The user of a fogger sets its flow with a small knob. A marked ring under the knob shows the setting.

Datum: the flat top of a plastic flange, 38 mm across, on which the ring lies.
- An M14 threaded neck passes up through the middle.
- A nut, 17 mm across flats, clamps the ring from above. Seated on the ring, it also stops the knob's rise at maximum.
- The knob's rim, 26.2 mm across, turns 3 mm above the flange and rises 1 mm as it opens.
- The knob's pointer turns anticlockwise from shut: low at 65°, medium at 185°, maximum at 288°.
- Where the pointer stands when shut differs from valve to valve, so the ring is set at assembly.
- Marks must be readable beside the knob and outlast wiping with disinfectant.
- They must make sense without words, in any country.
- 10,000 a year.

Because the shut position varies, the ring has no key. Its round 14.4 mm bore turns freely on the M14 neck until the dot stands where the shut knob will point. The nut then clamps it, and the knob goes on last, since it covers the nut.

It is 1.5 mm thick, which leaves 1.5 mm under the shut knob, and 37.4 mm across, just inside the flange. The thickness also sets the height of the nut's stop: 0.1 mm more or less moves the knob's maximum by 29°, away from its mark. So the thickness needs a tolerance of ±0.05 mm: the ring's share is then 14° either way, against 72° from the three ticks on to the dot. The marks lie on a radius of 15.7 mm, outside the knob's 13.1 mm, so they show from above at every setting.

A dot marks off. One, two and three ticks mark low, medium and maximum at 65°, 185° and 288°, and need no language. They are sunk 0.4 mm into the face, so wiping can't remove them as it could a print, and 1.1 mm of plastic remains below.

The material is ABS, moulded by a straight pull and parted at the underside. The marks come from the mould, so there is no printing step.

The part in FreeCAD (millimetres):

```python
"""Dial. Its z runs up from 13 mm below the flange's top, on which it lies."""

import FreeCAD as App
import Part
from FreeCAD import Vector

DIAL_R = 19
FLANGE_T = 1.5
DIAL_T = 1.5
KNOB_R = 13
HEX_H = 11.5
LIFT = 1
NEEDLE_PITCH = 1.25
DIAL_TOP = HEX_H + FLANGE_T + DIAL_T
VALVE_TURN = 360 * LIFT / NEEDLE_PITCH
TICKS = 65, 185, VALVE_TURN  # low, medium and maximum: the valve is then open by 0.55, 2.1 and 4.7 mm2, for about 70, 225 and 330 ml/min


base = Vector(0, 0, DIAL_TOP - DIAL_T)
dial = Part.makeCone(DIAL_R - 0.3, DIAL_R - 0.4, DIAL_T, base)
rim = [e for e in dial.Edges if all(v.Z > DIAL_TOP - 0.01 for v in e.Vertexes)]
dial = dial.makeFillet(0.5, rim)
dial = dial.cut(Part.makeCylinder(7.2, DIAL_T, base))

# a dot for off; one, two and three ticks for low, medium and maximum
dial = dial.cut(Part.makeCylinder(1.3, 0.4, Vector(KNOB_R + 2.7, 0, DIAL_TOP - 0.4)))
for count, angle in enumerate(TICKS, 1):
    for i in range(count):
        y = 2 * i - (count - 1)
        tick = Part.makeBox(3.5, 1, 0.4, Vector(KNOB_R + 2.7 - 3.5 / 2, y - 1 / 2, DIAL_TOP - 0.4))
        dial = dial.cut(tick.rotated(Vector(0, 0, 0), Vector(0, 0, 1), angle))

result = dial
Part.show(result)
```
